A machine cart needs a surface for its electronics, halfway up the frame. Datum: the middle of the cart.

- Two rails, 30 mm wide, carry it, centred at ±385 mm lengthways. Each has an 8 mm slot along its top that takes M5 slot nuts.
- The cart's uprights stand in two rows with 540 mm clear between them.
- It may not reach past the cart's top board, 430 mm from the middle.
- Three cabinets on rubber feet stand on it: controller 6.9 kg, spindle inverter 2.9 kg, computer 2.4 kg. They must slide in from the front without catching.
- It is in plain view, in a workshop or lab.
- 200 a year.

I route it from veneered plywood, which looks finished as it is and bridges the rails without a middle support.

At 800 x 538 mm it covers both rails to their outer edges and leaves 1 mm to each row of uprights, so it drops in without trimming. The corners are rounded to 3 mm.

The thickness is 12 mm. The cabinets weigh 120 N. Put as one load in the middle of the 740 mm span, with 8,000 MPa assumed for the plywood, they bend it by 120 x 740³ / (48 x 8,000 x 77,500) = 1.6 mm. Spread out as they are, it's less.

Four M5 screws, at ±385 and ±220 mm, go into slot nuts in the rails. Their heads are countersunk flush, so the cabinets' feet slide over them.

The part in CadQuery (millimetres):

```python
"""Shelf."""

import cadquery as cq

SIDES = (-1, 1)
CLEARANCE = {3: 3.4, 4: 4.5, 5: 5.5, 6: 6.6, 8: 9}
SUNK_HEAD = 2.24  # ISO 10642 head, in diameters
BOARD_T = 12
CART_X, CART_Y, CART_L, CART_W = 47, 78, 800, 600
PROFILE = 30
LEG_X = [CART_X + s * (CART_L - PROFILE) / 2 for s in SIDES]
SHELF_SCREWS = [(x, CART_Y + s * 220) for x in LEG_X for s in SIDES]

shelf = (
    cq.Workplane("XY")
    .rect(CART_L, CART_W - 2 * PROFILE - 2)
    .extrude(-BOARD_T)
    .edges("|Z")
    .fillet(3)
    .faces(">Z")
    .workplane(origin=(0, 0, 0))
    .pushPoints([(x - CART_X, y - CART_Y) for x, y in SHELF_SCREWS])
    .cskHole(CLEARANCE[5], SUNK_HEAD * 5, 90)
)

result = shelf
```
